An intermediate shaft joins two belt stages in a robot's wrist drive. Heights are from the lower face of its small pulley. Two ball bearings, 15 mm bore and 9 mm wide, sit at -30 to -21 and -12 to -3, with a spacer between them and a collar from -3 to 0. The small pulley (0 to 27) and a large one (28.5 to 45.5, with 1.5 mm flanges on both faces) have 12 mm bores with 4 mm keyways.

The small pulley's belt pulls with 660 N at 13.5, and the large one's with 180 N the opposite way at 37. The peak torque is 8 N m, reversing, and no play may show at the tool. The shaft has to go in from below, where a cover closes the room at -36. Build rate is 1,500 a year.

Keys alone have play, which would show at each reversal. So one M5 screw in the shaft's top clamps everything, bearing rings, spacer and pulleys, against a head at the bottom, and friction carries the torque. The keys remain as a backup.

The head is 19 mm across and 2.5 mm thick; it bears on the inner ring and ends at -32.5, inside the cover. The shaft's top stops at 46.5, half a millimetre under the upper flange's face, so the screw's washer presses on the stack and not on the shaft.

The journal is ground to 15.01 mm for a light press in the bearings, with a relief at the head for the wheel. Above -0.5 the shaft is 12 mm. At that step, 660 N on a 14 mm lever bends it with at most 54 MPa, and a screw force of 9 kN adds 80, which C45 carries easily. It is turned from bar, and the two keyseats are milled.

The part in FreeCAD (millimetres):

```python
"""Idler shaft. It goes in from below; the screw in its top draws both inner rings, the spacer and the pulleys against its head."""

import math
import FreeCAD as App
import Part
from FreeCAD import Vector

PITCH = {3: 0.5, 4: 0.7, 5: 0.8, 6: 1.0, 8: 1.25, 10: 1.5}
TAP_DRILL = {3: 2.5, 4: 3.3, 5: 4.2, 6: 5.0, 8: 6.8, 10: 8.5}
DRILL_POINT, DRILL_PAST = 140, 3  # tap drills run three pitches past the thread
THREAD_DEPTH = {3: 6, 4: 10, 5: 12, 6: 15, 8: 17}  # of blind threads
LEAD_IN = 0.5
SLIP_PLAY = 0.02
PRESS = 0.01
IDLER_PINION = (5, 16, 24, 27)
IDLER_PULLEY = (3, 108, 52.5, 17)
CARRIER_Z = (-7, 21)
IDLER_D = 15
IDLER_SEAT = 12
IDLER_HEAD = (19, 2.5)
IDLER_RELIEF = (14.6, 1.5)


def slope(degrees):
    return math.tan(math.radians(degrees))


def turned(*profile):
    """A body of revolution about z through (radius, height) corners."""
    points = [Vector(radius, 0, height) for radius, height in profile]
    face = Part.Face(Part.makePolygon(points + points[:1]))
    return face.revolve(Vector(0, 0, 0), Vector(0, 0, 1), 360)


def drill_depth(size, depth):
    return depth + DRILL_PAST * PITCH[size]


def tapped_hole(size, depth=None):
    """A blind thread into -z, with the tap drill's run-out and point."""
    depth = depth or THREAD_DEPTH[size]
    core, end = TAP_DRILL[size] / 2, drill_depth(size, depth)
    return turned((0, 0), (size / 2, 0), (size / 2, -depth), (core, -depth), (core, -end), (0, -end - core / slope(DRILL_POINT / 2)))


IDLER_KEY = (4, 10)
IDLER_SHOULDER, JOURNAL_END = CARRIER_Z[0] + 1 - IDLER_PINION[2], -0.5
IDLER_LOW = IDLER_SHOULDER - IDLER_HEAD[1]
IDLER_HIGH = IDLER_PULLEY[2] + IDLER_PULLEY[3] + 1 - IDLER_PINION[2]
IDLER_KEYS = [(IDLER_PINION[3] / 2, 20), (IDLER_PULLEY[2] + IDLER_PULLEY[3] / 2 - IDLER_PINION[2], IDLER_KEY[1])]  # middle and length, for pinion and pulley
JOURNAL = IDLER_D + PRESS  # m5
KEYSEAT, KEYSEAT_W = 2.5, IDLER_KEY[0] - 2 * PRESS  # DIN 6885, P9


def key_shape(length, width, height):
    r, end = width / 2, length / 2
    straight = end - r
    outline = Part.Wire([
        Part.LineSegment(Vector(0, r, -straight), Vector(0, r, straight)).toShape(),
        Part.Arc(Vector(0, r, straight), Vector(0, 0, end), Vector(0, -r, straight)).toShape(),
        Part.LineSegment(Vector(0, -r, straight), Vector(0, -r, -straight)).toShape(),
        Part.Arc(Vector(0, -r, -straight), Vector(0, 0, -end), Vector(0, r, -straight)).toShape(),
    ])
    return Part.Face(outline).extrude(Vector(height, 0, 0))


h, j, s = IDLER_HEAD[0] / 2, JOURNAL / 2, (IDLER_SEAT - SLIP_PLAY) / 2
relief, relief_end = IDLER_RELIEF[0] / 2, IDLER_SHOULDER + IDLER_RELIEF[1]
shaft = turned((0, IDLER_LOW), (h - LEAD_IN, IDLER_LOW), (h, IDLER_LOW + LEAD_IN), (h, IDLER_SHOULDER),
               (relief, IDLER_SHOULDER), (relief, relief_end), (j, relief_end), (j, JOURNAL_END - LEAD_IN), (j - LEAD_IN, JOURNAL_END),
               (s, JOURNAL_END), (s, IDLER_HIGH - LEAD_IN), (s - LEAD_IN, IDLER_HIGH), (0, IDLER_HIGH))
for z, length in IDLER_KEYS:
    shaft = shaft.cut(key_shape(length, KEYSEAT_W, 4).translated(Vector(IDLER_SEAT / 2 - KEYSEAT, 0, z)))
shaft = shaft.cut(tapped_hole(5).translated(Vector(0, 0, IDLER_HIGH)))

result = shaft
Part.show(result)
```
